Inside the wrist block of a therapy glove, each of five air lines passes from a hose to a feed tube. Both are soft PVC, 5 mm outside and 3 mm inside, pushed on by hand without clamps. The part between them must hold both tubes and keep its place in the block when the hose is tugged.

Put the datum at its middle, on the air line. The block has two ribs across the line, with faces 2.3 mm apart about the datum and each 1 mm thick, notched 5.3 mm wide for the line. Neighbouring lines are 10 mm apart, and there is 10 mm of length to each side. Air at +1 and -0.6 bar needs a clear way of at least 1.2 mm. A year's supply is 100,000.

Tube is pushed on from both sides, so the part is symmetrical and cannot go in the wrong way round. A flange 7 mm across and 2 mm long stands between the block's ribs and is too large for their 5.3 mm notches, so a tug ends there. Collars of 5 mm pass through the notches and give each tube a shoulder.

Each barb is 5.5 mm long. Its 4 mm ridge stretches the 3 mm tube by a third, and the 3.6 mm shank behind lets the tube close again. Pressure pushes a tube off with only 12.6 mm² × 0.1 = 1.3 N.

The bore is 1.4 mm at the middle and widens outwards by 0.7 degrees, so a core pin can leave from each end. Acetal is tough and slippery enough for pushing tube on. It is injection moulded, with slides forming the cones, so that no parting line crosses a sealing ridge. Overall length is 16 mm.

The part in FreeCAD (millimetres):

```python
"""Tube joiner."""

import math
import FreeCAD as App
import Part
from FreeCAD import Vector

DRAFT = 0.7
BARB_L, BARB_SHANK, BARB_D, BARB_TIP, BARB_CONE, AIR_BORE = 5.5, 3.6, 4, 2.8, 2.5, 1.4
FLANGE_D, FLANGE_L, COLLAR_D, COLLAR_L = 7, 2, 5, 1.5  # tube joiner


def lean(length, draft=DRAFT):
    return abs(length) * math.tan(math.radians(draft))


def turned(outline):
    """A round body about the air line; outline as (x, radius)."""
    points = [(outline[0][0], 0), *outline, (outline[-1][0], 0)]
    points.append(points[0])
    profile = Part.Face(Part.makePolygon([Vector(x, r, 0) for x, r in points]))
    return profile.revolve(Vector(0, 0, 0), Vector(1, 0, 0), 360)


def barb(root, way):
    """Outline of a barb for tube 5 x 3, from its root to its tip."""
    ridge = root + way * (BARB_L - BARB_CONE)
    return [(root, BARB_D / 2), (root + way * 0.8, BARB_SHANK / 2), (ridge - way * 0.5, BARB_SHANK / 2), (ridge, BARB_D / 2), (root + way * BARB_L, BARB_TIP / 2)]


def air_way(waist, *mouths):
    """Outline of an air bore that widens from x = waist to its mouths."""
    return [(x, AIR_BORE / 2 + lean(x - waist)) for x in sorted((waist, *mouths))]


JOINER_SHOULDER = FLANGE_L / 2 + COLLAR_L

half = [(FLANGE_L / 2, FLANGE_D / 2), (FLANGE_L / 2, COLLAR_D / 2), (JOINER_SHOULDER, COLLAR_D / 2), *barb(JOINER_SHOULDER, 1)]
tip = half[-1][0]
joiner = turned([(-x, r) for x, r in half[::-1]] + half)
joiner = joiner.cut(turned(air_way(0, -tip, tip)))

result = joiner
Part.show(result)
```
